We need the shaft of a 200 W servo motor with a brake and an encoder, 20,000 a year. Stations run rearward from the mounting face.

- Output: 14 h6, ending at -30, with a 5 x 5 x 20 key flush with the end
- Front bearing: 15 mm bore, -1.5 to 9.5; it locates the shaft both ways, with a 1 mm retaining ring in front
- Rotor core and its two end rings: 16 mm bore, 18.5 to 53.5
- Rear bearing: 10 mm bore, 61.5 to 69.5, 1 mm retaining ring behind
- Brake hub: 8.5 mm bore, 99.4 to 107.4
- Shaft seal for 8 mm at 109.5 to 112.5
- Encoder hub: 8 mm bore from 114.6, seated on the shaft's end at 119.4 and held by a central M3 screw

A belt pulls with 245 N at -25. Peak torque is 1.91 N m; the brake holds 1.23 N m. Everything behind the front bearing is fitted from the rear.

Since the rotor, rear bearing, brake hub and encoder hub all come from the rear, the diameters fall in that direction from an 18 mm collar: 16.08, 13, 10, 9.8, 8.56 and 7.99 mm. The front bearing and its ring come from the output end, the bearing against the collar's front.

C45 bar is turned, and the journals are ground between centres so that they run true to each other. With plain mouths, the 2.5 mm hole in front and the M3 hole behind would give a centre only a sharp edge to run on. So both have a 60° countersink, 5 mm across in front and 4.5 mm behind, which leaves the encoder hub a flat ring 1.4 mm wide to sit on. The core's and brake hub's seats are knurled 0.08 and 0.06 mm over their bores, which carries torque without keys.

The belt bends the shaft most at the front bearing: 245 x 29 = 7.1 N m, or 21 MPa at 15 mm, and about as much in the ring groove. The brake twists its 8.56 mm seat with 10 MPa. All are low for C45.

The keyway is 3 mm deep and open at the end, so a square-ended key lies flush. The rear end has an M3 thread, 6 mm deep, of which the countersink takes the first 1.3 mm. Small chamfers lead the pressed pieces on.

The part in build123d (millimetres):

```python
"""Shaft."""

import math
from build123d import *

LEAD_IN = 0.3
PITCH = {2: 0.4, 3: 0.5}
FRAME_Z, FRAME_L = 12, 57.5
BRACKET_Z, BRACKET_T = FRAME_Z + FRAME_L, 4.5
HOUSING_Z = BRACKET_Z + BRACKET_T
FRONT_BEARING = (15, 35, 11, 21.4)  # 6202
REAR_BEARING = (10, 26, 8, 15.1)  # 6000
FRONT_BEARING_Z = -1.5
FRONT_SHOULDER_Z = FRONT_BEARING_Z + FRONT_BEARING[2]
REAR_BEARING_Z = BRACKET_Z - REAR_BEARING[2]
RING_GROOVE_W = 1.1
FRONT_GROOVE_D = 14.3
REAR_GROOVE_D = 9.6
STACK_Z = 20
BALANCE_T = 1.52
BRAKE_BODY_L = 25
BRAKE_GAP = 0.2  # between the brake's magnet and its armature
ARMATURE_T = 3.2
HUB_L = 8
POLE_Z = HOUSING_Z + BRAKE_BODY_L
ARMATURE_Z = POLE_Z + BRAKE_GAP
LINING_Z = ARMATURE_Z + ARMATURE_T
HUB_Z = LINING_Z - 3
DISC_Z = 119.4
SHAFT_D, SHAFT_REACH, SHAFT_STEP_Z, SHAFT_CHAMFER = 14, 30, -4.2, 0.3
SHAFT_END_Z = DISC_Z
COLLAR_D, CORE_SEAT_D, NECK_D, BRAKE_NECK_D, HUB_SEAT_D, DISC_HUB_SEAT_D = 18, 16.08, 13, 9.8, 8.56, 7.99  # core and hub seats are knurled
CORE_SEAT_END_Z, REAR_SEAT_END_Z = 54.5, 72
CENTRE_D, CENTRE_DEPTH = 2.5, 5
CENTRE_MOUTH, TAP_MOUTH = 5, 4.5  # countersinks, in which the shaft runs while it is ground
SHAFT_TAP, SHAFT_DRILL = 6, 7.5
KEY_L = 20
KEYWAY_DEPTH = 3
KEYWAY_W = 4.98
SIDEWAYS = Plane.YZ  # its normal is the radius on which the key lies


def lean(height, degrees):
    return height * math.tan(math.radians(degrees))


def profile(points):
    """Half the section of a round piece, from (radius, z) corners."""
    with BuildSketch(Plane.XZ) as sketch:
        Polygon(*points, align=None)
        if sketch.face().normal_at().Z < 0:
            add(-sketch.face(), mode=Mode.REPLACE)
    return sketch.sketch


def blind_hole(d, depth, thread=0, thread_depth=0):
    """A drilled hole down from z = 0 with the drill's point, tapped over thread_depth."""
    mouth = [(thread / 2, 0), (thread / 2, -thread_depth), (d / 2, -thread_depth)] if thread else [(d / 2, 0)]
    with BuildPart() as hole:
        revolve(profile([(0, 0), *mouth, (d / 2, -depth), (0, -depth - lean(d / 2, 31))]), Axis.Z)
    return hole.part


def tapped_hole(thread, thread_depth, depth):
    return blind_hole(thread - PITCH[thread], depth, thread, thread_depth)


def centre_seat(d):
    """A 60 degree countersink down from z = 0, for a grinder's centre."""
    with BuildPart() as seat:
        revolve(profile([(0, 0), (d / 2, 0), (0, -lean(d / 2, 60))]), Axis.Z)
    return seat.part


SHAFT_STEPS = [  # diameter, and the station at which it ends
    (SHAFT_D, SHAFT_STEP_Z), (FRONT_BEARING[0], FRONT_SHOULDER_Z), (COLLAR_D, STACK_Z - BALANCE_T), (CORE_SEAT_D, CORE_SEAT_END_Z), (NECK_D, REAR_BEARING_Z),
    (REAR_BEARING[0], REAR_SEAT_END_Z), (BRAKE_NECK_D, HUB_Z), (HUB_SEAT_D, HUB_Z + HUB_L + LEAD_IN), (DISC_HUB_SEAT_D, SHAFT_END_Z),
]
SHAFT_GROOVES = [(FRONT_GROOVE_D, FRONT_BEARING_Z - RING_GROOVE_W), (REAR_GROOVE_D, BRACKET_Z)]


def shaft_corners():
    """(radius, station) from end to end, with a lead-in on every step that something is pushed over."""
    corners, start = [], -SHAFT_REACH
    for k, (d, end) in enumerate(SHAFT_STEPS):
        r = d / 2
        rise, fall = r - (SHAFT_STEPS[k - 1][0] / 2 if k else 0), r - (SHAFT_STEPS[k + 1][0] / 2 if k + 1 < len(SHAFT_STEPS) else 0)
        first, last = (step if step <= 2 * SHAFT_CHAMFER else SHAFT_CHAMFER for step in (rise, fall))
        corners += [(r - first, start), (r, start + first)] if rise > 0 else [(r, start)]
        corners += [(r, end - last), (r - last, end)] if fall > 0 and d != BRAKE_NECK_D else [(r, end)]
        start = end
    return [p for k, p in enumerate(corners) if not k or math.dist(p, corners[k - 1]) > 1e-6]


with BuildPart() as shaft:
    revolve(profile([(0, -SHAFT_REACH), *shaft_corners(), (0, SHAFT_END_Z)]), Axis.Z)
    for d, z in SHAFT_GROOVES:
        with BuildSketch(Plane.XY.offset(z)):
            Circle(COLLAR_D / 2)
            Circle(d / 2, mode=Mode.SUBTRACT)
        extrude(amount=RING_GROOVE_W, mode=Mode.SUBTRACT)
    # Output keyway, open at the end
    with BuildSketch(SIDEWAYS.offset(SHAFT_D / 2)):
        with Locations((0, -SHAFT_REACH)):
            SlotCenterToCenter(2 * KEY_L, KEYWAY_W, rotation=90)
    extrude(amount=-KEYWAY_DEPTH, mode=Mode.SUBTRACT)
    with Locations(Location((0, 0, -SHAFT_REACH), (180, 0, 0))):
        add(blind_hole(CENTRE_D, CENTRE_DEPTH), mode=Mode.SUBTRACT)
        add(centre_seat(CENTRE_MOUTH), mode=Mode.SUBTRACT)
    with Locations((0, 0, SHAFT_END_Z)):
        add(tapped_hole(3, SHAFT_TAP, SHAFT_DRILL), mode=Mode.SUBTRACT)
        add(centre_seat(TAP_MOUTH), mode=Mode.SUBTRACT)

result = shaft.part
```
